The mechanism of a circuit breaker runs between two steel side plates. Three equal pins tie the plates together and carry the moving parts: one the cradle, one the latch, one a rubber bumper.

- Plates: 1.2 mm thick, inner faces 23 mm apart, with 3.1 mm holes.
- Cradle and latch: 1.5 mm thick, turning in the middle of the span on 4.1 mm holes. The bumper has a 4 mm bore.
- The cradle loads its pin with up to 300 N at mid-span. The bumper takes the blow of the opening contacts.
- The pins must hold the plates at their distance and never loosen.
- A handle yoke sweeps close along the outside of the plates. Nothing there may reach more than 2.6 mm from the pin's axis.
- 300,000 a year.

The cradle's pin sets the size. With 300 N in the middle of a 23 mm span, the moment is 300 x 23 / 4 = 1,725 N mm, which gives 275 MPa in a 4 mm pin. Soft low-carbon wire would be close to yielding, so I use bolt steel 23MnB4.

The 4 mm body is exactly 23 mm long, and its shoulders set the distance between the plates. At each end a 3 mm tenon passes through the plate and is staked over to a head 4.2 mm across and 0.6 thick. That needs no nut or clip, and its 2.1 mm radius stays inside the 2.6 allowed.

Cold heading suits 300,000 plain pins a year: the tenons are extruded, one a blow, and no metal is cut away. Zinc plating follows. All three positions take the same pin.

The part in OpenSCAD (millimetres):

```openscad
// Frame pin.

$fn = 96;

STEEL = 1.2;
PIN_D = 3;
AXLE_D = 4;
HEAD = [4.2, 0.6];
FRAME_Y = 11.5;

staked = true;

// A pin's end from its shoulder through a plate: staked over, or as headed.
function tenon(shoulder, staked) =
    let (
        through = shoulder + STEEL,
        head = [
            [PIN_D / 2, through],
            [HEAD[0] / 2, through],
            [HEAD[0] / 2, through + HEAD[1]]
        ],
        plain = [[PIN_D / 2, through + HEAD[1] * pow(HEAD[0] / PIN_D, 2)]]
    )
    concat([[AXLE_D / 2, shoulder], [PIN_D / 2, shoulder]], staked ? head : plain);

function both_ends(end) =
    concat([for (i = [len(end) - 1 : -1 : 0]) [end[i][0], -end[i][1]]], end);

profile = both_ends(tenon(FRAME_Y, staked));

rotate_extrude()
    polygon(concat(
        [[0, profile[0][1]]],
        profile,
        [[0, profile[len(profile) - 1][1]]]
    ));
```
